Two cams on opposite sides of a toy robot have to let go at the same instant, and this short shaft joins the plastic couplers that carry them, 50,000 times a year. Measured from the right coupler's mouth at 0, the left coupler's mouth is at 7.7 mm, and between them a gear with a 4.15 mm bore runs loose on the shaft; the shaft may enter the right coupler by 5.1 mm and the left one by 6.6 mm, and their hubs are 7 and 6.2 mm across there. Each coupler is pushed on by hand press, must stop at its mouth's position and fit at one angle only, and up to 0.35 N m passes when one cam is held.

The gear's bore asks for a round middle of 4 mm, and the couplers for ends that cannot turn. Steel wire does both. It is cut, squared at the long end in a die, trimmed at the short end, and zinc plated.

A 3 mm square with its edges broken by 0.2 mm measures 3.97 mm across corners, so it just fits within the 4 mm wire. The round part then stands 0.5 mm above each flat and forms the shoulders that stop the couplers, 7.7 mm apart. At 0.35 N m a full square sees 350 / (0.208 × 27) = 62 MPa; with one corner missing it is slightly more, still low for this steel.

One corner is cut back by 0.9 mm, in line on both ends. Each coupler therefore goes on at one angle, and the same corner times both cams. The ends are 5 and 6.5 mm long and keep 0.1 mm from the sockets' floors.

CAD program (FreeCAD, mm):

```python
"""Cam shaft, along x, which runs to the robot's left. The right coupler's mouth, 0 in the brief, is at x = -6.1."""

import FreeCAD as App
import Part
from FreeCAD import Vector

PLAY = 0.2  # gap between the loose gear and a coupler
IDLER_X = (-5.9, -3.4, -3.4, 1.4)
OUTPUT_X = (1.6, 9.6)
LAND = 6.5
SHAFT_D, SQUARE, SQUARE_EDGE, SQUARE_CORNER = 4, 3, 0.2, 0.9
SHAFT_X = (-11.1, IDLER_X[0] - PLAY, OUTPUT_X[0], OUTPUT_X[0] + LAND)  # right end, the two shoulders, left end


def square_corners():
    """The section of the cam shaft's ends: a square that lacks one corner, so that each coupler goes on in one position only."""
    half = SQUARE / 2
    edge, key = half - SQUARE_EDGE, half - SQUARE_CORNER
    return [(-half, -edge), (-edge, -half), (edge, -half), (half, -edge), (half, key), (key, half), (-edge, half), (-half, edge)]


def make_shaft():
    """It keeps both cams in phase, and its shoulders stop the couplers."""
    right, a, b, left = SHAFT_X
    points = [Vector(right, y, z) for y, z in square_corners()]
    section = Part.Face(Part.makePolygon(points + points[:1]))
    shaft = section.extrude(Vector(left - right, 0, 0))
    end_edges = [e for e in shaft.Edges if e.BoundBox.XLength < 0.1]
    shaft = shaft.makeChamfer(0.1, end_edges)
    middle = Part.makeCylinder(SHAFT_D / 2, b - a, Vector(a, 0, 0), Vector(1, 0, 0))
    return shaft.fuse(middle).removeSplitter()


result = make_shaft()
Part.show(result)
```
